The truck navigates by a lidar on top of its mast, and this part carries it. The lidar weighs 1.05 kg, is 102 across and 78 high, and has four M4 threads, 8 deep, on an 80 mm circle in its base. Its window starts 34 above the base.

It stands on a 10 mm steel plate with a 25.3 hole. A second hole of 4.2 lies 17 in front of the first. The plate can be reached from below, and its farthest corner is 345 from the hole.

The lidar must see down to 15° below level over that corner. Its heading must come back exactly when a mechanic has had it off. Lidar and post together may rise 250 above the plate. Indoor use with constant small shocks from the floor; 300 a year.

Seeing 15° down over a corner 345 away takes 345 × tan 15° = 92 mm of height at the window's lower edge. The lidar brings 34 of that, so the post must be at least 58 high. I make it 73, which gives 17°.

It is turned from aluminium 6061-T6 and anodised black. The 44 mm stem widens through a cone into a 98 mm seat, 8 thick. Four 4.5 holes let the M4 screws come up from below, outside the cone.

A 25 mm spigot centres the post. It is 9 long, shorter than the plate is thick, so an M10 screw and washer from below clamp the plate and not the spigot. A 4 mm hole in the foot, 17 off centre, takes a pin that enters the plate's second hole and sets the heading, but by itself not exactly. The pin has 0.1 of play to each side and the spigot 0.15, so the post can turn by 0.25 / 17, or 0.8°, each way, which is 147 mm at 10 m. The fitting instructions must therefore say: turn the post against its pin, the way the M10 screw tightens, and hold it there until the screw is tight. That takes up the play on the same side every time.

The lidar must stay on its post when it comes off. Its M4 screws have 0.25 of play in their holes, which is another 0.25 / 40, or 0.4°, each way. A new lidar needs its heading set afresh.

The part in OpenSCAD (millimetres):

```openscad
// Lidar post.

$fn = 180;
eps = 0.01;

M10_PITCH = 1.5;  // ISO 261 pitch
M4_CLEAR = 4.5;   // ISO 273 hole
TOP_T = 10;
LIDAR_D = 102;
LIDAR_PCD = 80;
LIDAR_POST_D = 44;
LIDAR_POST_H = 73;
LIDAR_SEAT_T = 8;
LIDAR_SPIGOT = 25;
POST_PIN = 4;  // clocks the post
POST_PIN_X = 17;
POST_PIN_IN = 10;

// The half section of a turned piece, from its diameters and heights.
module section(points) {
    polygon([for (p = points) [p[0] / 2, p[1]]]);
}

// Blind hole up from the origin with a conical floor; with a pitch, the core runs on below the thread.
module blind(d, depth, pitch = 0) {
    core = (d - pitch) / 2;
    end = depth + 3 * pitch;
    rotate_extrude()
        polygon(concat(
            [[0, -1], [d / 2, -1], [d / 2, depth]],
            pitch > 0 ? [[core, depth], [core, end]] : [],
            [[0, end + 0.6 * core]]
        ));
}

LIDAR_POST_SECTION = [
    [0, 1 - TOP_T],
    [LIDAR_SPIGOT - 2, 1 - TOP_T],
    [LIDAR_SPIGOT, 2 - TOP_T],
    [LIDAR_SPIGOT, 0],
    [LIDAR_POST_D, 0],
    [LIDAR_POST_D, LIDAR_POST_H - LIDAR_SEAT_T - 8],
    [LIDAR_POST_D + 16, LIDAR_POST_H - LIDAR_SEAT_T],
    [LIDAR_D - 4, LIDAR_POST_H - LIDAR_SEAT_T],
    [LIDAR_D - 4, LIDAR_POST_H - 1],
    [LIDAR_D - 6, LIDAR_POST_H],
    [0, LIDAR_POST_H]
];

module post() {
    difference() {
        rotate_extrude() section(LIDAR_POST_SECTION);

        // M10 thread in the spigot
        translate([0, 0, 1 - TOP_T]) blind(10, 24, M10_PITCH);

        // lidar screws
        for (a = [45 : 90 : 315])
            rotate([0, 0, a])
                translate([LIDAR_PCD / 2, 0, LIDAR_POST_H - LIDAR_SEAT_T - eps])
                    cylinder(d = M4_CLEAR, h = LIDAR_SEAT_T + 2 * eps);

        // clocking pin
        translate([POST_PIN_X, 0, 0]) blind(POST_PIN, POST_PIN_IN + 1);
    }
}

post();
```
